Please design the belt for a small classroom conveyor that carries 20 mm cubes of up to 20 g past a colour sensor.

It runs on two rollers, 30 mm in diameter, 76 mm long and slightly crowned, with their centres 285 mm apart. The take-up can shorten that by 1.4 mm or lengthen it by 6. Between the rollers the upper run slides on a flat bed level with their tops. The side plates stand 80 mm apart inside, and beside the lower run both carry screw heads that stand 1 mm inward. A sweeping paddle passes with its underside 3.5 mm above the bed. The motor can pull 3.5 N at stall, and the tight side then carries about 7 N. Top speed is some 230 mm/s. One side of the frame comes off for belt changes, so a closed loop can be slid on. Indoors and dry, 50 belts a year.

At 7 N over 76 mm of width almost any belting is strong enough, so bending and sliding decide. A 1 mm polyester fabric wraps a 30 mm roller easily and slides on a plain bed without a backing.

The strip is cut from flat stock. Along its middle the loop measures 2 x 285 + π x 31 = 667 mm. The take-up's 7.4 mm of travel changes the path by about 15 mm, which covers cutting error and stretch.

It is as wide as the rollers, 76 mm, which leaves 2 mm to each side plate, and 1 mm to the screw heads beside the lower run, while the crown keeps it centred. The ends are butt-welded. A lapped joint would be 2 mm thick and would take 1 mm of the 2.5 mm that the belt leaves under the paddle.

The model, in OpenSCAD:

```openscad
// Belt. A strip of polyester fabric, butt-welded into a loop.

$fn = 96;

DRIVE_X = 16;
IDLER_X = 301;
ROLLER_D = 30;
BELT_W = 76;
BELT_T = 1;

// A strip with round ends about a and b.
module bar(a, b, width) {
    hull() {
        translate(a) circle(d = width);
        translate(b) circle(d = width);
    }
}

linear_extrude(BELT_W)
    difference() {
        bar([0, 0], [IDLER_X - DRIVE_X, 0], ROLLER_D + 2 * BELT_T);
        bar([0, 0], [IDLER_X - DRIVE_X, 0], ROLLER_D);
    }
```
